This piece clamps a heatsink to a processor and locates its parts for soldering at up to 180 °C; 100,000 are needed a year. Measure in mm from the centre of a copper block's round flange (48 across), as (right, back), with heights from the flange's upper face, on which the piece presses. The block's 33 square neck, its corners rounded to 3, rises 5.15 to carry four flat pipes, 7.7 wide at 9 pitch; the flange is 2.8 thick and has 2.5 holes at (0, ±20.3), countersunk to 4.1 on its underside, for holding the block. Fin feet, also at 5.15, are soldered down; pipes and fins must end at 47.3 right. Springs 8.2 across, round 4 mm screw shoulders, push down with up to 132.5 N each at (7, 49.5) and (-7, -49.5), 5.7 below the flange face; the screws' clips stop 7 below it. Guide pins, 3 across, rise 3.15 at (-44, -23) and (34, 23) and must prevent reversed fitting. Tall board parts begin 55 left.

The piece is a clamp and a soldering fixture in one, with many features that all face up or down. Die casting in A380 forms them in one shot, and nickel plating lets solder wet it.

The plate is 5 thick, so the neck stands 0.15 proud and solder fills that gap under the fins. The window leaves 0.2 round the neck at the top and flares downward with 6 degrees of core draft. Two pins are staked into the block's countersinks.

Each arm is 17 wide and steps down to a foot with a 9 mm spring seat. Just inside its knee it is about 2.9 thick and, with draft, 16.6 wide, 8.8 from the screw: 132.5 x 8.8 x 6 / (16.6 x 2.9²) = 50 MPa, about a third of yield.

Low ribs space the pipes, and a lip at 47.3 stops pipes and fins. The guide holes are blind, 4.2 at the mouth and 3.5 deep; turned round, the pins meet solid metal. A front ledge gives the front hole its wall. The left edge stops at 53.

CAD program (CadQuery, mm):

```python
"""Frame.

z = 0 is the deck, the plate's upper face; the brief's zero height, the upper face of the block's flange, is at z = -5.
"""

import cadquery as cq
from math import radians, sqrt, tan

PIPE_COUNT, PIPE_PITCH = 4, 9
FIN_COUNT = 85
FIN_PITCH = 1.35
FIN_T = 0.3
STACK_LEFT = -67.5
FIN_XS = [STACK_LEFT + i * FIN_PITCH for i in range(FIN_COUNT)]
FOLD_IN = 0.3
FOLD_OUT = FOLD_IN + FIN_T
FLANGE_L = FIN_PITCH - sqrt(FOLD_OUT**2 - FOLD_IN**2)
FRAME_T, DRAFT, EDGE_R = 5, 1.5, 0.5  # the die parts on the rim's lower edge, not at half its height
FRAME_LEFT, FRAME_RIGHT, FRAME_FRONT = -53, 48.5, -23.5
FRAME_BACK = 27
LEDGE_RIGHT, LEDGE_FRONT = 39, -31
CORNER_R, LEDGE_R, ROOT_R = 3, 1, 1.5
SCREW_X, SCREW_Y = 7, 49.5  # the back screw; the front one lies half a turn away
ARM_W, ARM_TIP, ARM_TIP_R = 17, 57.5, 7.5
RAMP_Y, KNEE_Y, KNEE_DROP = 32, 44, 3
FOOT_DROP, FOOT_T, STEP_T, STEP_LEAN = 9.5, 2.5, 2.5, 6
RAMP_R, KNEE_R, INSTEP_R, CROOK_R, HEEL_R = 5, 1.2, 0.8, 2, 3
SEAT_D, SEAT_DEPTH, SCREW_HOLE = 9, 1.2, 4.3
POCKET_W, POCKET_DEPTH, POCKET_R, RIB, CORE_DRAFT, CORE_R = 38, 2.5, 3, 3, 6, 1  # coring of the underside
SPACER_XS, SPACER_L, SPACER_W, SPACER_H = (-45, 38), 8, 1.4, 1.2  # ribs between the pipes, which centre the fins' notch
STOP_T, STOP_W, STOP_H, STOP_LAND = 1.5, 30, 4, 2  # a lip on a tongue of the deck: pipes and fins lie against it for soldering
STOP_X = FIN_XS[-1] + FOLD_OUT + FLANGE_L
GUIDES, GUIDE_D, GUIDE_DEPTH = ((-44, -23), (34, 23)), 4.2, 3.5
SOLE_DROP = FOOT_DROP + FOOT_T
LEAN = tan(radians(STEP_LEAN))
TOP_LINE = [(RAMP_Y, 0, RAMP_R), (KNEE_Y, -KNEE_DROP, KNEE_R), (KNEE_Y + LEAN * (FOOT_DROP - KNEE_DROP), -FOOT_DROP, INSTEP_R)]
SOLE_LINE = [(KNEE_Y - STEP_T + LEAN * (drop - KNEE_DROP), -drop, r) for drop, r in ((FRAME_T, CROOK_R), (SOLE_DROP, HEEL_R))]
REACH = 80  # beyond the frame, every way
BLOCK_D = 48
BLOCK_FLANGE = 2.8
NECK, NECK_R, NECK_PLAY = 33, 3, 0.2
RIVET_Y, RIVET_D, RIVET_HEAD, RIVET_SUNK = 20.3, 2.5, 4.1, 0.2  # two pins of the frame, staked into countersinks in the block's flange
RIVETS = [(0, -RIVET_Y), (0, RIVET_Y)]
SCREWS = {"front": (-SCREW_X, -SCREW_Y), "back": (SCREW_X, SCREW_Y)}


def below(line):
    """All that lies under a side view's line, which runs out along both arms."""
    half = [(y, z) for y, z, _ in line] + [(REACH, line[-1][1]), (REACH, -REACH)]
    points = [(-y, z) for y, z in half] + half[::-1]
    side = cq.Sketch().polygon(points + points[:1])
    for y, z, radius in line:
        corners = cq.selectors.BoxSelector((-y - 0.01, z - 0.01, -1), (y + 0.01, z + 0.01, 1))
        side = side.reset().vertices(corners).fillet(radius)
    return cq.Workplane("YZ").placeSketch(side.reset()).extrude(REACH, both=True)


def frame_outside():
    """The frame as its die's cavity forms it: plate, ledge, arms, spring seats, and what locates pipes and fins."""
    arm_in, arm_out = SCREW_X - ARM_W / 2, SCREW_X + ARM_W / 2
    tongue_x, tongue_y = STOP_X + STOP_T + STOP_LAND, STOP_W / 2 + STOP_LAND
    outline = [
        (FRAME_LEFT, LEDGE_FRONT),
        (-arm_out, LEDGE_FRONT), (-arm_out, -ARM_TIP), (-arm_in, -ARM_TIP), (-arm_in, LEDGE_FRONT),
        (LEDGE_RIGHT, LEDGE_FRONT), (LEDGE_RIGHT, FRAME_FRONT), (FRAME_RIGHT, FRAME_FRONT),
        (FRAME_RIGHT, -tongue_y), (tongue_x, -tongue_y), (tongue_x, tongue_y), (FRAME_RIGHT, tongue_y),
        (FRAME_RIGHT, FRAME_BACK),
        (arm_out, FRAME_BACK), (arm_out, ARM_TIP), (arm_in, ARM_TIP), (arm_in, FRAME_BACK),
        (FRAME_LEFT, FRAME_BACK),
    ]
    plan = (
        cq.Sketch()
        .polygon(outline + outline[:1])
        .vertices("<X").fillet(CORNER_R).reset()
        .vertices(cq.selectors.BoxSelector((LEDGE_RIGHT - 1, -REACH, -1), (REACH, REACH, 1))).fillet(LEDGE_R).reset()
        .vertices("<Y or >Y").fillet(ARM_TIP_R).reset()
        .vertices(cq.selectors.BoxSelector((-ARM_W, -RAMP_Y, -1), (ARM_W, RAMP_Y, 1))).fillet(ROOT_R).reset()
    )
    seats = (
        cq.Workplane("XY", origin=(0, 0, -FOOT_DROP - SEAT_DEPTH))
        .pushPoints(list(SCREWS.values()))
        .circle(SEAT_D / 2)
        .extrude(SEAT_DEPTH + INSTEP_R, taper=-CORE_DRAFT)
    )
    spacer_ys = [(i - (PIPE_COUNT - 2) / 2) * PIPE_PITCH for i in range(PIPE_COUNT - 1)]
    spacers = (
        cq.Workplane("XY")
        .pushPoints([(x, y) for x in SPACER_XS for y in spacer_ys])
        .slot2D(SPACER_L, SPACER_W)
        .extrude(SPACER_H, taper=CORE_DRAFT)
    )
    stop = (
        cq.Workplane("XY", origin=(STOP_X + STOP_T / 2, 0, 0))
        .slot2D(STOP_W, STOP_T, 90)
        .extrude(STOP_H, taper=DRAFT)
    )
    frame = (
        cq.Workplane("XY", origin=(0, 0, -SOLE_DROP))
        .placeSketch(plan)
        .extrude(SOLE_DROP + EDGE_R, taper=DRAFT)
        .intersect(below(TOP_LINE))
        .faces(">Z").edges("<X").fillet(EDGE_R)  # runs on all round the rim
        .cut(below(SOLE_LINE))
        .cut(seats)
        .union(spacers)
        .union(stop)
    )
    deck = frame.faces("|Z").filter(lambda f: abs(f.Center().z) < EDGE_R).val()
    feet = [edge for wire in deck.innerWires() for edge in wire.Edges()]
    return frame.newObject(feet).fillet(EDGE_R)


def frame_cores():
    """What the die's other half takes out: the window, a pocket to each side of it, and the holes for screws and guide pins."""
    rail = BLOCK_D / 2 + RIB
    plan = cq.Sketch()
    for x0, x1 in ((FRAME_LEFT + RIB, -rail), (rail, FRAME_RIGHT - RIB)):
        plan = plan.push([((x0 + x1) / 2, 0)]).rect(x1 - x0, POCKET_W).reset()
    pockets = (
        cq.Workplane("XY", origin=(0, 0, -FRAME_T))
        .placeSketch(plan.vertices().fillet(POCKET_R).reset())
        .extrude(POCKET_DEPTH, taper=CORE_DRAFT)
        .faces(">Z").edges().fillet(CORE_R)
    )
    neck = cq.Sketch().rect(NECK + 2 * NECK_PLAY, NECK + 2 * NECK_PLAY).vertices().fillet(NECK_R + NECK_PLAY).reset()
    window = cq.Workplane("XY").placeSketch(neck).extrude(-FRAME_T, taper=-CORE_DRAFT)
    screw_holes = (
        cq.Workplane("XY", origin=(0, 0, -FOOT_DROP - SEAT_DEPTH))
        .pushPoints(list(SCREWS.values()))
        .circle(SCREW_HOLE / 2)
        .extrude(SEAT_DEPTH - FOOT_T, taper=-CORE_DRAFT)
    )
    guide_holes = (
        cq.Workplane("XY", origin=(0, 0, -FRAME_T))
        .pushPoints(list(GUIDES))
        .circle(GUIDE_D / 2)
        .extrude(GUIDE_DEPTH, taper=CORE_DRAFT)
    )
    return pockets.union(window).union(screw_holes).union(guide_holes)


def staked_pin():
    """A pin of the frame as staked, hanging from z = 0."""
    sink = (RIVET_HEAD - RIVET_D) / 2
    return (
        cq.Workplane("XZ")
        .polyline([(0, 0), (0, RIVET_SUNK - BLOCK_FLANGE), (RIVET_HEAD / 2 - RIVET_SUNK, RIVET_SUNK - BLOCK_FLANGE),
                   (RIVET_D / 2, sink - BLOCK_FLANGE), (RIVET_D / 2, 0)])
        .close()
        .revolve(360, (0, 0, 0), (0, 1, 0))
    )


outside, cores, pin = frame_outside(), frame_cores(), staked_pin()
frame = outside.cut(cores)
for x, y in RIVETS:
    frame = frame.union(pin.translate((x, y, -FRAME_T)))

result = frame
```
